A 9.8 kg battery lies crosswise in the wet hull of a small tracked vehicle and needs a base that keeps it in place. Dimensions are from the battery's centre; x is across the vehicle.

- Battery: 300 mm in x, 160 mm in y, 140 mm high, on a foam cushion that is 7 mm thick when loaded.
- Two steel rails, 25 mm wide, run in x at y = ±98. Each has M6 threads at x = ±60 and ±113.
- Two hold-down straps, 40 mm wide, stand on the base at x = ±60 and share those threads. They also stop the battery moving in y.
- Landings reach 2.5 g. The vehicle also jolts sideways as it pivots.
- A cross wall stands at y = 125.
- 60 a year.

With the straps holding the battery down and in y, the base has to spread the weight and stop it in x. A landing makes 9.8 kg into about 240 N, so 2 mm S235 is ample. It is laser-cut, folded twice and powder coated.

Both ends turn up as 30 mm lips. The loaded cushion raises the battery 7 mm above the floor, so each lip still overlaps its side by 21 mm. The lips' inner faces are 306 mm apart. That leaves 3 mm a side, which keeps the battery's edge 1 mm clear of the 2 mm inside bend.

The tray is 222 mm deep in y, enough to cover both rails. Eight 6.6 mm holes match the M6 threads. The four outer screws hold the tray on their own, so it stays put while the straps are off and the battery is changed. The long sides have no lips, which leaves room for the straps' feet.

The part in CadQuery (millimetres):

```python
"""Battery tray."""

import cadquery as cq

SIDES = {-1: "right", 1: "left"}
CLEAR = {3: 3.4, 4: 4.5, 5: 5.5, 6: 6.6, 8: 9, 10: 11, 12: 12.5}  # clearance hole of each thread
sheet_t, bend_r = 2, 2
rail_inner_x = 60
rail_outer_x = 113
battery_size = (300, 160, 140)
battery_rail_off = 98
tray_l, tray_lip, tray_play = 222, 30, 1

edge = battery_size[0] / 2 + tray_play + bend_r + sheet_t

inside = (
    cq.Workplane("XY", origin=(0, 0, sheet_t))
    .box(2 * (edge - sheet_t), tray_l, tray_lip, centered=(True, True, False))
    .edges("|Y and <Z")
    .fillet(bend_r)
)

tray = (
    cq.Workplane("XY")
    .box(2 * edge, tray_l, tray_lip, centered=(True, True, False))
    .edges("|Y and <Z")
    .fillet(bend_r + sheet_t)
    .cut(inside)
    .faces("<Z")
    .workplane(origin=(0, 0, 0))
    .pushPoints([(s * x, t * battery_rail_off) for s in SIDES for t in SIDES for x in (rail_inner_x, rail_outer_x)])
    .hole(CLEAR[6])
)

result = tray
```
